- Two of these carry a small amplifier box on a satellite's boom. There are two such booms: four a year.
- Datum: the boom's axis. The boom is drawn tube, 15 across, which strays by 0.1. It may not be drilled, and the box's place along it is set at assembly.
- The box lies flat above the boom, and its floor may be up to 20 above the axis. Each holder meets two M3 screws there, 8 either side of the middle.
- A 3 mm cable runs along the top of the tube, under the box, and must not be pinched.
- The box weighs up to 0.2 kg, and launch shakes it at 15 g.
- Along the boom: up to 12 mm for each holder.

With no holes allowed in the tube, the holder has to grip it. It is a collar with a 15.1 bore and a slit underneath, 3 mm wide between two ears, which one M3 screw draws together. The near ear has a clearance hole and the far one the thread, so no nut is needed. The slit takes up the tube's scatter and lets the collar slide until it is tightened.

The cable gets a notch, 4 wide, open to the bore above the tube. It ends 11.2 above the axis, and the top face at 14.5 leaves 3.3 mm over it. Beside the notch the collar widens to 26, for two M3 threads 5.5 deep that stay clear of bore and cable.

Each collar holds about 15 N, so 8 mm along the boom is enough in 6061-T6. The outline is milled from a block in two set-ups, and the cross holes are drilled in a jig.

CAD program (FreeCAD, mm):

```python
"""Box collar."""

import FreeCAD as App
import Part
from FreeCAD import Vector

PITCH = {2: 0.4, 2.5: 0.45, 3: 0.5, 4: 0.7, 5: 0.8, 6: 1, 8: 1, 10: 1.5, 16: 1}  # M8 and M16 are fine threads
CLEAR = {2: 2.4, 2.5: 2.9, 3: 3.4, 4: 4.5, 5: 5.5, 6: 6.6}
CLAMP_PLAY = 0.1
TUBE_D = 15
CABLE_D = 3
CABLE_UP = 9.2
COLLAR_T, COLLAR_R, COLLAR_TOP, COLLAR_W, COLLAR_EAR, COLLAR_SLIT, COLLAR_SCREW = 8, 11, 14.5, 26, (13, 18), 3, 13.5
PREAMP_FEET = (66, 16)
BOTH = (-1, 1)


def drill(shape, places, d, depth):
    for point, out in places:
        shape = shape.cut(Part.makeCylinder(d / 2, depth, point, -out))
    return shape


def tap(shape, places, m, depth):
    """A blind thread, with the core hole two pitches deeper."""
    shape = drill(shape, places, m, depth)
    return drill(shape, places, round(m - PITCH[m], 2), depth + 2 * PITCH[m])


def outline(points):
    """A closed sketch."""
    corners = [Vector(x, y, -COLLAR_T / 2) for x, y in points]
    return Part.Face(Part.makePolygon(corners + corners[:1]))


def cable_slot():
    """The notch for the cable, running both ways from the boom's axis."""
    r, y, z = (CABLE_D + 1) / 2, CABLE_UP, -COLLAR_T / 2
    edges = [
        Part.LineSegment(Vector(r, -y, z), Vector(r, y, z)).toShape(),
        Part.Arc(Vector(r, y, z), Vector(0, y + r, z), Vector(-r, y, z)).toShape(),
        Part.LineSegment(Vector(-r, y, z), Vector(-r, -y, z)).toShape(),
        Part.Arc(Vector(-r, -y, z), Vector(0, -y - r, z), Vector(r, -y, z)).toShape(),
    ]
    return Part.Face(Part.Wire(edges)).extrude(Vector(0, 0, COLLAR_T))


OUT = Vector(1, 0, 0)
CLAMP_SCREW = (Vector(COLLAR_EAR[0] / 2, -COLLAR_SCREW, 0), OUT)


def slit_collar(top, far_ear=3):
    """A collar round the boom, y up, with a notch for the cable; top is the sketch of what it carries."""
    z = -COLLAR_T / 2
    ring = Part.makeCylinder(COLLAR_R, COLLAR_T, Vector(0, 0, z))
    ears = Part.makeBox(COLLAR_EAR[0], COLLAR_EAR[1], COLLAR_T, Vector(-COLLAR_EAR[0] / 2, -COLLAR_EAR[1], z))
    body = ring.multiFuse([ears, top.extrude(Vector(0, 0, COLLAR_T))]).removeSplitter()
    body = body.cut(Part.makeBox(COLLAR_SLIT, COLLAR_EAR[1], COLLAR_T, Vector(-COLLAR_SLIT / 2, -COLLAR_EAR[1], z)))
    body = body.cut(cable_slot())
    body = drill(body, [(Vector(0, 0, COLLAR_T), Vector(0, 0, 1))], TUBE_D + CLAMP_PLAY, 2 * COLLAR_T)
    body = drill(body, [CLAMP_SCREW], far_ear, COLLAR_EAR[0])
    return drill(body, [CLAMP_SCREW], CLEAR[3], COLLAR_EAR[0] / 2)


collar = slit_collar(outline([(-COLLAR_R, 0), (COLLAR_R, 0), (COLLAR_W / 2, COLLAR_TOP), (-COLLAR_W / 2, COLLAR_TOP)]))
collar = tap(collar, [(Vector(s * PREAMP_FEET[1] / 2, COLLAR_TOP, 0), Vector(0, 1, 0)) for s in BOTH], 3, 5.5)

result = collar.removeSplitter()
Part.show(result)
```
